- Holds the outer ring of a motor's rear bearing in its seat, from the front.
- Datum: the ring's front face and the shaft axis. The ring is 35 mm across, with a bore of 28.6 mm, and stands 0.2 mm out of its hub.
- The shaft, with a neck of 19.5 mm, turns inside.
- Three M3 x 20 screws come from behind, on a 44 mm circle. Their heads rest 14.5 mm behind the datum, and nobody can reach the front to hold a nut.
- Midway between the screws stand three lugs, with faces 21.1 mm from the axis, reaching 2.5 mm forward of the datum.
- The shaft may be pulled forward with 60 N; the ring must not creep.
- 5,000 a year.

Nobody can hold a nut in front, so the plate itself must be the nut. It is S355, 4 mm thick, with three tapped M3 holes, blanked in a compound die, then drilled, countersunk and tapped, tumbled and zinc plated.

The outline is a rounded triangle. Its corners reach 27 mm from the axis and carry the screws. Its flats, 21 mm from the axis, sit between the lugs with 0.1 mm of play, so the plate is centred. They don't clock it closely enough for its threads to meet the screws unseen: the lugs are 5.5 mm wide, so the plate can still turn 1.9 degrees, which is 0.7 mm at the screws, and the screws' 3.4 mm holes give only 0.2 mm. With plain holes a screw could miss its thread by 0.5 mm, or by 0.9 mm if it lay on the wrong side of its hole. So both ends of each thread are countersunk to 4.5 mm at 90 degrees, and the plate fits either way round. The screw's point, at most 2.4 mm across, reaches 0.9 + 1.2 = 2.1 mm from the thread's axis, within the countersink's 2.25 mm, and turns the plate into line as it goes in. Down to the 2.5 mm tapping hole the countersink is 1 mm deep at each end, which leaves 2 mm of full thread, or four turns. The 29 mm hole clears the shaft and leaves the plate bearing on the outer ring only.

Since the ring stands 0.2 mm proud, the plate clamps it and stays clear of the hub. At 0.7 Nm each screw pulls 0.7 / (0.2 × 0.003) = 1.2 kN. That shears the plate's full thread at about 1,170 / (0.8 × π × 3 × 2) = 78 MPa, where S355 yields in shear at some 200 MPa. About 5 mm outside the ring, that bends the plate at 1,170 × 5 / 75 = 78 MPa at the ring's edge. The webs between the hole and the flats, 6.5 mm wide, are worse off. Two of them, 120 degrees apart, take each screw's couple: 1,170 × 5 / (2 × sin 60° × 17.3) = 195 MPa, against a yield of 355 MPa.

CAD program (OpenSCAD, mm):

```openscad
/* Bearing retainer. Springs on the outer ring, clear of the hub. Its screws are tightened to 0.7 Nm. */

$fn = 96;

BULKHEAD_HOLE = 29;
RETAINER_T = 4;
RETAINER_FLAT = 21;
RETAINER_R = 15;
RETAINER_CIRCLE = 44;
RETAINER_TURN = 30;
RETAINER_SINK_D = 4.5;  // catches the point of a screw that starts 0.9 off its thread
THREAD_D = 3;

eps = 0.01;

module outline() {
    rotate(RETAINER_TURN)
        offset(r = RETAINER_R)
            offset(delta = -RETAINER_R)
                circle(r = 2 * RETAINER_FLAT, $fn = 3);
}

// Both ends of each thread are countersunk at 90 degrees
module screw_hole() {
    sink = (RETAINER_SINK_D - THREAD_D) / 2;
    rotate_extrude()
        polygon([
            [0, -eps],
            [RETAINER_SINK_D / 2 + eps, -eps],
            [THREAD_D / 2, sink],
            [THREAD_D / 2, RETAINER_T - sink],
            [RETAINER_SINK_D / 2 + eps, RETAINER_T + eps],
            [0, RETAINER_T + eps]
        ]);
}

module retainer() {
    difference() {
        linear_extrude(RETAINER_T)
            outline();
        translate([0, 0, -eps])
            cylinder(h = RETAINER_T + 2 * eps, d = BULKHEAD_HOLE);
        for (k = [0:2])
            rotate(RETAINER_TURN + 120 * k)
                translate([RETAINER_CIRCLE / 2, 0, 0])
                    screw_hole();
    }
}

retainer();
```
